Cooling air enters our field robot through open slots in the front slope of its cover, right above the electronics. Design what catches the rain that comes in with it. 20 a year.

Measure up the slope from the cover's front edge, on its top face. The slope is 16° and the cover 2 mm thick. The slots lie between 25.5 and 268.5 mm, within 179 mm of the middle line in the lower rows and 225 mm in the upper ones. Together they open 12,700 mm², and the air must not be throttled further.

Four M4 tapped posts end 22 mm below the cover's top, at 105 and 190 mm, 170 mm either side of the middle. Water should run to drains at the nose, and must not spill backwards when the robot climbs 20°. The electronics' tray below begins 70 mm behind the nose and reaches 190 mm either side of the middle. Keep within 45 mm of the cover's top, and within 240 mm of the middle line, narrowing to 190 mm at the lowest slots.

A pan parallel to the slope drains itself forward. It carries only water, so 1 mm 5052-H32 will do, laser-cut and folded, with four 4.5 mm holes for the post screws.

It reaches from 25 to 284 mm up the slope. It is 186 mm wide each side at the nose, where the room narrows, and 232 at the top. Rain that falls straight through the front 5 mm of the lowest slots misses it, but lands within about 30 mm of the nose, ahead of the tray. Water from the outermost upper slots, more than 186 mm from the middle, runs off the slanting edges between 33 and 107 mm. On level ground it falls to the hull's floor, 13 mm clear of the tray's front corners; on a side slope some can drip onto the tray's edge. On a 15° climb the pan still drains forward, but drops fall 34 mm further back (127 × tan 15°), and the innermost have only 27 mm to spare, so some land on the tray's front corners. The pan as drawn must therefore change: the slanting edges need 8.5 mm lips too, carried on to the front fold and sealed there. This water then also leaves at the front edge, from where it lands ahead of the tray even on such a climb. The air sum below doesn't count the slanting edges, so it stands. The front edge is folded 12 mm down, so that drops fall there and don't creep back underneath.

On a 20° climb the pan tips 4° backwards. Lips 8.5 mm high along the top and the upper sides then hold about 0.24 litres (½ × 8.5 × 122 × 460 mm³) until the robot levels out; a long climb in heavy rain would overfill them. Their two corners are closed with sealant.

Air passes over the lips through the 11.5 mm left under the cover. The top's 5,300 mm², the sides' 4,000 and the open front's 7,400 exceed the slots' own area.

The model, in OpenSCAD:

```openscad
/*
Baffle. A pan under all the vents, which sheds their drips toward the nose's drains; x runs up the slope from the cover's front edge,
and z = 0 is the pan's upper face, 22 mm below the cover's top.
Its lips hold the water back on a steep climb; the sealant in their two corners isn't drawn
*/

$fn = 96;
eps = 0.01;

CHEEK_ANGLE = 30;
BAFFLE_POSTS = [for (along = [105, 190], y = [-170, 170]) [along, y]];
CLEAR_4 = 4.5;

BAFFLE_T = 1;
BAFFLE_LIP = 8.5;
BAFFLE = [25, 284, 186, 232];  // from, to (up the slope), half widths at both ends

start = BAFFLE[0];
stop = BAFFLE[1];
narrow = BAFFLE[2];
wide = BAFFLE[3];
middle = -BAFFLE_T / 2;
relief = 3.5 * BAFFLE_T;
shoulder = start + 8 + (wide - relief - narrow) / tan(CHEEK_ANGLE);

function polar(origin, length, angle) = origin + length * [cos(angle), sin(angle)];

// One side of a bent sheet: hand is 1 for the left of its middle line, -1 for the right.
function side(line, thick, hand) =
    let (
        last = len(line) - 1,
        ways = [for (i = [0 : last - 1]) atan2(line[i + 1].y - line[i].y, line[i + 1].x - line[i].x)],
        bend = 1.5 * thick,
        steps = ceil($fn / 4)
    )
    [
        polar(line[0], hand * thick / 2, ways[0] + 90),
        for (i = [1 : last - 1])
            let (
                turn = (ways[i] - ways[i - 1] + 540) % 360 - 180,
                inward = sign(turn) * 90,
                centre = polar(line[i], bend / cos(turn / 2), ways[i - 1] + turn / 2 + inward)
            )
            for (k = [0 : steps])
                polar(centre, bend - sign(turn) * hand * thick / 2, ways[i - 1] + turn * k / steps - inward),
        polar(line[last], hand * thick / 2, ways[last - 1] + 90)
    ];

// The section of a bent sheet about its middle line; the inside radius is one thickness.
module strip(line, thick) {
    left = side(line, thick, 1);
    right = side(line, thick, -1);
    polygon(concat(right, [for (i = [len(left) - 1 : -1 : 0]) left[i]]));
}

module outline() {
    half = [[start - 5, narrow], [start + 8, narrow], [shoulder, wide - relief], [stop + 5, wide - relief]];
    polygon(concat(half, [for (i = [len(half) - 1 : -1 : 0]) [half[i].x, -half[i].y]]));
}

module pan() {
    intersection() {
        rotate([90, 0, 0])
            linear_extrude(2 * wide, center = true)
                strip([[start, -12], [start, middle], [stop + middle, middle], [stop + middle, BAFFLE_LIP]], BAFFLE_T);
        linear_extrude(40, center = true)
            outline();
    }
}

module side_lips() {
    y = wide + middle;
    translate([shoulder, 0, 0])
        rotate([90, 0, 90])
            linear_extrude(stop - relief - shoulder)
                strip([[-y, BAFFLE_LIP], [-y, middle], [y, middle], [y, BAFFLE_LIP]], BAFFLE_T);
}

difference() {
    union() {
        pan();
        side_lips();
    }
    for (post = BAFFLE_POSTS)
        translate([post.x, post.y, -BAFFLE_T - eps])
            cylinder(h = BAFFLE_T + 2 * eps, d = CLEAR_4);
}
```
